- The swinging housing of a robot's wrist, with the last axis's motor inside. 300 a year.
- Datum: where swing axis and tool axis cross.
- It swings between two cheeks 78 mm apart, whose root lies 80 mm behind the datum.
- Left: a reducer's output, 58 mm across, its face 35 mm from the datum, eight M3 on a 48 mm circle. In its middle the reducer's fast input shaft and its bearing, 19 mm across, end flush with that face; shaft and inner ring must not rub on the housing.
- Right: a hollow journal, 40 mm across, face also at 35 mm, four M3 on 32 mm. The motor's lead leaves through its 24 mm bore. The journal must be able to line up with its bearing.
- Front, 52 mm ahead: a motor plate with a 59 mm spigot and eight M3 on 65 mm. The motor reaches 96 mm back from there; it is 53 mm over its corners for 76 mm, then 38 mm round.
- Zero mark of the swing: a 3 mm notch in the right of the front rim, level with the tool axis. It pairs with one in the tip of the right cheek.
- Peak swing torque 29 N m. Low weight matters; spatter outside.

The motor sets the size. A bore of 55 mm, 79 mm deep, clears its corners, and a cored room behind takes the rear cap with 3 mm to spare. Round this goes a body 76 mm across with a rounded rear, which fits between the cheeks with 1 mm each side and swings clear of their root.

A356 keeps it light. It is sand cast round one core, and its three joint faces, the motor bore and the holes are machined. Both sides must be milled too, right across the body, to 38 mm from the datum: as cast, they can stand out by about the whole 1 mm gap and rub on the cheeks.

Both side seats are 3 mm deep. The left one centres the body on the reducer. The right one is bored 0.6 mm larger than the journal, so that the journal finds its bearing before its screws are tightened. Between side seats and motor bore 7.5 mm of metal remains for the M3 threads.

At 29 N m, the eight reducer screws share 29 / 0.024 = 1.2 kN, about 150 N each. A 24 mm side hole passes the lead.

CAD program (build123d, mm):

```python
"""Wrist body."""

import math
from collections import namedtuple
from functools import cache
from types import SimpleNamespace as Sizes
from build123d import *

Holes = namedtuple("Holes", "face spots d depth kind sink fine", defaults=("clear", None, None))  # fine: the pitch, if not the usual one
Seat = namedtuple("Seat", "face steps ramp", defaults=(False,))  # steps: (diameter, depth from the face), widest first; ramp: an O-ring enters the last
Mark = namedtuple("Mark", "face angle floor mouth")  # a notch in a rim, from its floor's radius out into the open


def left(y, x=0, z=0):
    return Plane((x, y, z), (1, 0, 0), (0, 1, 0))  # u, v = x, -z


def right(y, x=0, z=0):
    return Plane((x, y, z), (1, 0, 0), (0, -1, 0))  # u, v = x, z


def front(x, y=0, z=0):
    return Plane((x, y, z), (0, 1, 0), (1, 0, 0))  # u, v = y, z


def polar(radius, angle, u=0, v=0):
    return u + radius * math.cos(math.radians(angle)), v + radius * math.sin(math.radians(angle))


def ring(diameter, count, start=0):
    return [polar(diameter / 2, start + 360 * k / count) for k in range(count)]


CENTRE = [(0, 0)]
DRAFT = 1.5
LEAD_IN, DRILL_POINT = 0.5, 0.3  # a 118 degree point is this part of the drill's diameter long
RAMP_L, RAMP_ANGLE = 2, 30  # leads an O-ring into its bore
RAMP_W = RAMP_L * math.tan(math.radians(RAMP_ANGLE))
MARK_W, MARK_L = 3, 6  # each axis has a pair of notches, into which one gauge blade drops at its zero
PITCH = {3: 0.5, 4: 0.7, 5: 0.8, 6: 1, 8: 1.25, 10: 1.5, 12: 1.75, 14: 2, 16: 2, 20: 1.5}
SERVO_40 = Sizes(name="Servo 40", frame=40, corner=53, flange=5, stator=58, square=76, drum=(38, 86), cap=(35, 96), pilot=(30, 2.5), pcd=46, screw=3,
                 shaft=8, shaft_l=20, key=(3, 1.2, 12), end_screw=3, sockets=[(52, 25, 24, 9)])
WAVE_J6 = Sizes(servo=SERVO_40, ratio=50, plate=8, flange=72, flange_t=7, pcd=65, screw=3, pilot=38, body=58, body_l=31,
                output=36, face=36, out_pcd=17, out_screw=4, generator=33, face_ring=52, centre_ring=8)
WAVE_J5 = Sizes(ratio=80, flange=80, flange_t=5, pcd=74, screw=3, body=66, body_l=7, output=58, face=11, out_pcd=48, out_screw=3,
                generator=38, face_ring=62)
WAVE_SCREWS = 8


def wave_spots(diameter):
    return ring(diameter, WAVE_SCREWS, 180 / WAVE_SCREWS)


J5_BEARING = (40, 52, 7)
CAP_BORE = 16
WRIST_R, WRIST_X, WRIST_BOSS_R, WRIST_SIDE = 38, (-53, 52), 34, 38
WRIST_ROOM_R, WRIST_WALL, WRIST_SPIGOT_Y = 25.5, 6, 35
TRUNNION_BORE = 24
TRUNNION_PCD = 32
TRUNNION_PLAY = 0.6  # lets the trunnion line up with its bearing before its screws are tightened
J6_SPIGOT_D, J6_MOTOR_BORE = 59, (55, 79)
WRIST_MARK = Mark(front(WRIST_X[1]), 180, WRIST_R - 2, WRIST_R + 3)
WRIST_SEATS = {
    "J5 reducer": Seat(left(WRIST_SIDE), [(WAVE_J5.output, WRIST_SIDE - WRIST_SPIGOT_Y)]),
    "trunnion": Seat(right(-WRIST_SIDE), [(J5_BEARING[0] + TRUNNION_PLAY, WRIST_SIDE - WRIST_SPIGOT_Y)]),
    "J6 plate": Seat(front(WRIST_X[1]), [(J6_SPIGOT_D, 3), J6_MOTOR_BORE]),
}
WRIST_HOLES = {
    "J5 reducer": Holes(left(WRIST_SPIGOT_Y), wave_spots(WAVE_J5.out_pcd), 3, 6, "tap"),
    "bearing relief": Holes(left(WRIST_SPIGOT_Y), CENTRE, CAP_BORE, 1, sink=(CAP_BORE, 1)),
    "trunnion": Holes(right(-WRIST_SPIGOT_Y), ring(TRUNNION_PCD, 4, 45), 3, 7.5, "tap"),
    "wires": Holes(right(-WRIST_SPIGOT_Y), CENTRE, TRUNNION_BORE, 12),
    "J6 reducer": Holes(front(WRIST_X[1]), wave_spots(WAVE_J6.pcd), 3, 11, "tap"),
}
DOWN = (Align.CENTER, Align.CENTER, Align.MAX)
CUT = Mode.SUBTRACT


def sketch(outline, plane=Plane.XY):
    """The face inside an outline: arcs on its circles, and tangents between them."""
    normals = []
    for (u0, v0, r0), (u1, v1, r1) in zip(outline, outline[1:] + outline[:1]):
        normals.append(math.degrees(math.atan2(v1 - v0, u1 - u0) - math.acos((r0 - r1) / math.hypot(u1 - u0, v1 - v0))))
    with BuildSketch(plane) as face:
        with BuildLine():
            for k, (u, v, r) in enumerate(outline):
                come, go, (u1, v1, r1) = normals[k - 1], normals[k], outline[(k + 1) % len(outline)]
                turn = (go - come) % 360 - (360 if r < 0 else 0)
                ThreePointArc(polar(r, come, u, v), polar(r, come + turn / 2, u, v), polar(r, go, u, v))
                Line(polar(r, go, u, v), polar(r1, go, u1, v1))
        make_face()
    return face.sketch


def prism(plane, outline, height, draft=0, edge=0):
    """An outline (or one circle) drawn out from its plane, with draft and a rounded far edge."""
    way = plane.z_dir * math.copysign(1, height)
    with BuildPart() as body:
        if len(outline) == 1:
            u, v, r = outline[0]
            add(turned([(0, 0), (r, 0), (r - abs(height) * math.tan(math.radians(draft)), height), (0, height)], plane * Pos(u, v)))
        else:
            face = sketch(outline, plane).face()
            extrude(face if face.normal_at().dot(way) > 0 else -face, abs(height), taper=draft)
        if edge:
            fillet(body.faces().sort_by(Axis(plane.origin, way))[-1].edges(), edge)
    return body.part


def slab(outline, y0, y1, parting=0, edge=0):
    """A cast body between two sides, with draft both ways from the parting."""
    with BuildPart() as body:
        for y in (y0, y1):
            add(prism(right(parting), outline, parting - y, DRAFT, edge))
    return body.part


def turned(profile, place=Plane.XY, arc=360):
    """A body of revolution about the place's z. A profile point is (radius, z), or (radius, z, c): chamfered by c, or rounded if c is negative."""
    with BuildPart() as body:
        with BuildSketch(Plane.XZ) as half:
            Polygon(*[point[:2] for point in profile], align=None)
            for r, z, c in (point for point in profile if len(point) == 3):
                corner = half.vertices().sort_by_distance((r, z))[0]
                chamfer(corner, c) if c > 0 else fillet(corner, -c)
        revolve(axis=Axis.Z, revolution_arc=arc)
    return place * body.part


def pitch(holes):
    return holes.fine or PITCH.get(holes.d, 0)


def tap_drill(holes):
    return round(holes.d - pitch(holes) + 0.01, 1)


def drilled_depth(holes):
    """How deep the drill's full diameter goes under a blind thread or a reamed hole."""
    return holes.depth + {"tap": 2 * pitch(holes), "ream": 1}.get(holes.kind, 0)


def drill(*groups):
    """Cuts groups of holes in the part that is being built."""
    for holes in groups:
        with Locations([holes.face * Pos(u, v) for u, v in holes.spots]):
            Cylinder(holes.d / 2, holes.depth, align=DOWN, mode=CUT)
            if holes.kind == "tap":
                Cylinder(tap_drill(holes) / 2, drilled_depth(holes), align=DOWN, mode=CUT)
            if holes.kind == "blind":
                with Locations((0, 0, -holes.depth)):
                    Cone(0, holes.d / 2, DRILL_POINT * holes.d, align=DOWN, mode=CUT)
            if holes.sink:
                Cylinder(holes.sink[0] / 2, holes.sink[1], align=DOWN, mode=CUT)


def bore(*seats):
    """Cuts stepped seats, each step with its lead-in, in the part that is being built."""
    for seat in seats:
        profile, mouth = [(0, 0)], 0
        for d, depth in seat.steps:
            wide, long = (RAMP_W, RAMP_L) if seat.ramp and d == seat.steps[-1][0] else (LEAD_IN, LEAD_IN)
            profile += [(d / 2 + wide, -mouth), (d / 2, -mouth - long), (d / 2, -depth)]
            mouth = depth
        add(turned(profile + [(0, -mouth)], seat.face), mode=CUT)


def mark_line(mark):
    """The middle of a notch, from its mouth to the centre of its round floor."""
    return [polar(r, mark.angle) for r in (mark.mouth, mark.floor + math.copysign(MARK_W / 2, mark.mouth - mark.floor))]


def notch(*marks):
    """Cuts zero marks in the part that is being built."""
    for mark in marks:
        add(prism(mark.face, [(u, v, MARK_W / 2) for u, v in mark_line(mark)], -MARK_L), mode=CUT)


@cache
def wrist_outside():
    with BuildPart() as body:
        add(turned([(0, WRIST_X[0] - 1), (WRIST_R - 4, WRIST_X[0] + 2, -16), (WRIST_R, 36), (WRIST_R, WRIST_X[1]), (0, WRIST_X[1])], front(0) * Rot(0, 0, 90)))
        add(slab([(0, 0, WRIST_BOSS_R)], -WRIST_SIDE, WRIST_SIDE))
    return body.part


def wrist_room():
    return turned([(0, WRIST_X[0] + WRIST_WALL), (WRIST_ROOM_R - 1, WRIST_X[0] + WRIST_WALL, -10), (WRIST_ROOM_R, WRIST_X[1] + 50), (0, WRIST_X[1] + 50)], front(0))


with BuildPart() as wrist:
    add(wrist_outside())
    add(wrist_room(), mode=CUT)
    bore(*WRIST_SEATS.values())
    drill(*WRIST_HOLES.values())
    notch(WRIST_MARK)

result = wrist.part
```
